This part joins the upright steel tube of a microscope stand to its base plate, 1,000 times a year. Measured from the plate's top, it stands in a bare round seat 51 mm across and 1.5 deep, an M12 × 35 cap screw comes up through 6 mm of plate to a height of 27.5 and pulls with 25 kN, and the tube's end must rest at 25; the tube is S355, 36.9 outside, and bored to 31.00 for the first 42 mm. The tube brings a bending moment of 60 N m from any side, or 140 N m when someone leans on the arm; the joint must not open, the tube must not yield, and the outside is wiped with ethanol.

The seat decides the foot's width. At 50.9 across, with its edge broken, the face stays shut up to 25 kN × 6.7 mm = 167 N m, above the 140 asked.

It is turned from 6061-T6 bar and black anodised. The thread starts 8 mm deep, so with the plate's 6 mm the screw has 14 mm free to stretch; about 19 mm of thread then holds it in the aluminium.

A 40 mm spigot, 31.08 across, is pressed into the tube. It is bored out to 24, because a hollow spigot gives: there the fit presses with about 31 MPa and puts some 180 MPa of hoop stress in the tube. The last 5 mm above the shoulder are stiffer and press harder, so the tube's end is to be tested. A solid one would put in about 390 MPa, and S355 would yield. A 1 mm chamfer leads the spigot in, and the shoulder at 25 carries the tube's end.

The model, in build123d:

```python
"""Column foot. z = 0 is the top of the base plate."""

from math import radians, tan
from build123d import *

EDGE = 0.5
PITCH = {5: 0.8, 8: 1.25, 10: 1.5, 12: 1.75}  # ISO 261 coarse threads
CORE = {5: 4.2, 8: 6.8, 12: 10.2}  # their tap drills
SCREW_D = 12
SCREW_HOLE = 13.5
FOOT_SINK, FOOT_PLAY = 1.5, 0.1  # a milled seat centres the foot; it and the screw's seat are masked from the paint
SEAT_D = 31
FOOT_D, FOOT_H, FOOT_EDGE = 51, 25, 1.5
SPIGOT_L, SPIGOT_FIT, SPIGOT_EDGE = 40, 0.08, 1
FOOT_THREAD, FOOT_CLEAR = 33, 8  # the thread starts deep, so that the screw has a length to stretch
SPIGOT_BORE, SPIGOT_HOLLOW = 24, 35  # the hollow spigot gives, so that the tube stays elastic
UP = (Align.CENTER, Align.CENTER, Align.MIN)
DOWN = (Align.CENTER, Align.CENTER, Align.MAX)


def rims(part, z, d=None):
    """The edges that lie at height z; with d, only the circles of that diameter."""
    level = [e for e in part.edges() if abs(e.bounding_box().min.Z - z) < 1e-3 and abs(e.bounding_box().max.Z - z) < 1e-3]
    return [e for e in level if d is None or e.geom_type == GeomType.CIRCLE and abs(2 * e.radius - d) < 1e-3]


def point(d):
    """Height of a twist drill's point."""
    return d / 2 / tan(radians(59))


def drilled(d, depth):
    """The room that a twist drill leaves, down from z = 0."""
    with BuildPart() as hole:
        Cylinder(d / 2, depth, align=DOWN)
        with Locations((0, 0, -depth)):
            Cone(0, d / 2, point(d), align=DOWN)
    return hole.part


def tapped(m, depth):
    """A blind thread with its tap drill two pitches deeper."""
    with BuildPart() as hole:
        Cylinder(m / 2, depth, align=DOWN)
        add(drilled(CORE[m], depth + 2 * PITCH[m]))
    return hole.part


with BuildPart() as p:
    with Locations((0, 0, -FOOT_SINK)):
        Cylinder((FOOT_D - FOOT_PLAY) / 2, FOOT_SINK + FOOT_H, align=UP)
    chamfer(rims(p, FOOT_H), FOOT_EDGE)
    chamfer(rims(p, -FOOT_SINK), EDGE)
    Cylinder((SEAT_D + SPIGOT_FIT) / 2, FOOT_H + SPIGOT_L, align=UP)
    chamfer(rims(p, FOOT_H + SPIGOT_L), SPIGOT_EDGE)
    with Locations(Pos(0, 0, -FOOT_SINK) * Rot(X=180)):
        add(tapped(SCREW_D, FOOT_THREAD), mode=Mode.SUBTRACT)
        add(drilled(SCREW_HOLE, FOOT_CLEAR), mode=Mode.SUBTRACT)
    with Locations((0, 0, FOOT_H + SPIGOT_L)):
        add(drilled(SPIGOT_BORE, SPIGOT_HOLLOW), mode=Mode.SUBTRACT)

result = p.part
```
